Belt tension in a tilting drive is set by moving an idler wheel sideways. This part carries the idler's axle. Positions are x and z in mm from the tilt axis, which runs front to rear.

- It stands 10 mm in front of a frame post, on two spacers at (-90, 8) and (-90, 69). Their 6.54 mm spigots are 3 mm long, and M4 screws pass through them.
- The axle sits near (-73, 26) and needs 5 mm of travel either way in x. It has an M5 stud and a tongue 9 mm long, 5.8 mm across its flats and 5 mm deep. It must not turn.
- The belt pulls it towards +x with up to 145 N. Tension must be set finely from that side and stay set.
- Two M3 standoffs for an electronic driver go on the front at (-60, 39) and (-92, 52).
- Moving parts reach x = -42. A rail fills the corner beyond x = -80 and above z = 80; a panel stands at x = -100.
- Ten a year.

The axle must slide without turning, then hold against 145 N. A slot 6 mm wide and 23 mm long guides the 5.8 mm tongue and gives it over 5 mm each way. The M5 stud clamps it.

A jack screw sets the tension. It threads through the edge at x = -55 and pushes the tongue away from the belt's pull. This M3 thread fixes the thickness: 6 mm plate leaves 1.5 mm on each side, while 3 mm sheet couldn't hold it. The thread is 6.5 mm long before it meets the slot. The plate also outlasts the tongue's 5 mm depth, so the nut clamps the plate and not the tongue.

The spacers' spigots press into 6.5 mm holes, 3.5 mm deep, so belt pull can't slide the plate on its spacers. The standoffs screw into M3 threads. A notch at x = -79, z = 78 clears the rail.

It is 5052-H32, laser-cut, then drilled, reamed and tapped.

The part in CadQuery (millimetres):

```python
"""Rear cheek, lying on its rear face at z = 0 with its front up. X runs as in the brief, and y here is the brief's z."""

import cadquery as cq

M3, M4, M5, M8 = 3, 4, 5, 8
CLEAR = {M3: 3.4, M4: 4.5, M5: 5.5, M8: 8.4}
PROFILE, BAY = 20, 200
OUTSIDE = BAY / 2
SLOT_LINE = OUTSIDE - PROFILE / 2
IDLER_Z = 26
IDLER_SLOT_X = -73
IDLER_SLOT = 6
IDLER_SLOT_LENGTH = 23
REAR_CHEEK_THICK = 6
CHEEK_EDGE = -55
SPACER_SPIGOT = 6.5
SPIGOT_HOLE = 3.5
CHEEK_OUTLINE = [(-98, 0, 3), (-68, 0, 6), (CHEEK_EDGE, 20, 6), (CHEEK_EDGE, 82, 6), (-68, 92, 8), (-79, 92, 3), (-79, 78, 2), (-98, 78, 3)]  # x, z, corner
CHEEK_POSTS = [(-60, 39), (-92, 52)]
CHEEK_SCREWS = [(-SLOT_LINE, 8), (-SLOT_LINE, 69)]


def cheek_blank():
    blank = cq.Workplane("XY").polyline([corner[:2] for corner in CHEEK_OUTLINE]).close().extrude(REAR_CHEEK_THICK)
    for x, z, radius in CHEEK_OUTLINE:
        blank = blank.edges(cq.selectors.NearestToPointSelector((x, z, REAR_CHEEK_THICK / 2))).fillet(radius)
    return blank


cheek = (
    cheek_blank()
    .copyWorkplane(cq.Workplane("XY", origin=(IDLER_SLOT_X, IDLER_Z, 0)))
    .slot2D(IDLER_SLOT_LENGTH, IDLER_SLOT)
    .cutBlind(REAR_CHEEK_THICK)
    .copyWorkplane(cq.Workplane("XY"))
    .pushPoints(CHEEK_SCREWS)
    .circle(SPACER_SPIGOT / 2)
    .cutBlind(SPIGOT_HOLE)
    .copyWorkplane(cq.Workplane("YX", origin=(0, 0, SPIGOT_HOLE)))
    .pushPoints([(z, x) for x, z in CHEEK_SCREWS])
    .cskHole(CLEAR[M4], SPACER_SPIGOT, 118)  # the spigot's hole ends in the drill's point
    .copyWorkplane(cq.Workplane("XY"))
    .pushPoints(CHEEK_POSTS)
    .circle(M3 / 2)
    .cutBlind(REAR_CHEEK_THICK)
    .copyWorkplane(cq.Workplane("YZ", origin=(CHEEK_EDGE, IDLER_Z, REAR_CHEEK_THICK / 2)))
    .hole(M3, CHEEK_EDGE - IDLER_SLOT_X)  # for the jack screw
)

result = cheek
```
